Fixed axle for two gears in a small servo. Heights are from the mouth of its hole in the plastic deck.
- Deck hole: 1.95 mm, 2.6 mm deep. The pin must stay fast in it.
- First gear: steel, 2.0 mm bore, 0.05 to 4.85 mm, up to 3,360 rpm, lightly loaded.
- Third gear: hardened steel, 3.0 mm bore, 4.9 to 11.0 mm, 210 rpm.
- Brass bush in the cover: 2.0 mm bore, 11.2 to 12.9 mm. The cover is put on last.
- At stall the third gear brings 205 N at 6.6 mm and 79 N at 9.75 mm, in directions 40 degrees apart.
- Both gears run greased, straight on the pin, and go on from above, the first gear before the pin.
- 30,000 pins a year.

With the seats taken as hinges 11.95 mm apart, and both forces as if in one direction, the deck carries at most (205 × 5.35 + 79 × 2.2) / 11.95 = 106 N. Under the 205 N force the bending moment is 106 × 6.6 = 700 N mm. A 2 mm pin would see about 890 MPa there. The body is therefore 2.985 mm thick, which brings it to 270 MPa.

Just below the body the 1.97 mm foot still sees about 690 MPa. That is the weakest section, so the step has a 0.4 mm fillet and the steel is 16MnCr5, case-hardened. The hard skin also serves as the gears' running surface.

The foot is 0.02 mm tight in the deck and leaves the first gear 0.03 mm of play. The body leaves the third gear 0.015 mm. The tip is 1.99 mm, and chamfered to find its bush.

The pin is 15.3 mm long. It is turned from bar on a sliding-head lathe, case-hardened and then ground. Heading it from wire would save about 0.5 g of steel a pin, or 15 kg a year, which doesn't pay for the tools. The body would also take 13 mm of 2 mm wire, over 6 diameters, and two blows upset only about 4.5.

The part in FreeCAD (millimetres):

```python
"""Middle pin. It stands on its foot, at z = 0, so the mouth of the deck's hole is at z = 2.6.
WHEEL_3_Z, GEARS_TOP, OUTPUT_Z, PINION_3_Z, PIN_Z and PIN_TOP count from the servo's middle, 4.7 below that mouth."""

import FreeCAD as App
import Part
from FreeCAD import Vector

LEAD = 0.3                          # lead-in chamfers
END_PLAY = 0.05
MESH_GAP = 0.3
WHEEL_3_W = 2.5
OUTPUT_W = 3.2
WHEEL_3_Z = 13.2
GEARS_TOP, OUTPUT_Z = WHEEL_3_Z + WHEEL_3_W, WHEEL_3_Z - MESH_GAP - OUTPUT_W
PINION_3_Z = OUTPUT_Z - 2 * END_PLAY
GEAR_1_BORE = 2
GEAR_3_BORE = 3
BUSH_BORE = 2
PIN_FOOT_D = GEAR_1_BORE - 0.03
PIN_BODY_D = GEAR_3_BORE - 0.015
PIN_TIP_D = BUSH_BORE - 0.01
PIN_Z = 2.1
PIN_TOP = 17.4
PIN_BLEND = 0.4
PIN_L, BODY_FROM, BODY_TO = PIN_TOP - PIN_Z, PINION_3_Z - PIN_Z, GEARS_TOP + END_PLAY - PIN_Z
PIN_PROFILE = [(PIN_FOOT_D - 2 * LEAD, 0), (PIN_FOOT_D, LEAD), (PIN_FOOT_D, BODY_FROM), (PIN_BODY_D, BODY_FROM + LEAD),
               (PIN_BODY_D, BODY_TO - LEAD), (PIN_TIP_D, BODY_TO), (PIN_TIP_D, PIN_L - LEAD), (PIN_TIP_D - 2 * LEAD, PIN_L)]


def pin_section():
    """x is the radius and z the height."""
    points = [Vector(0, 0, 0)] + [Vector(d / 2, 0, z) for d, z in PIN_PROFILE] + [Vector(0, 0, PIN_L)]
    return Part.Face(Part.makePolygon(points + points[:1]))


pin = pin_section().revolve(Vector(0, 0, 0), Vector(0, 0, 1), 360)
pin = pin.makeFillet(PIN_BLEND, [e for e in pin.Edges if abs(e.CenterOfMass.z - BODY_FROM) < 0.01])

result = pin
Part.show(result)
```
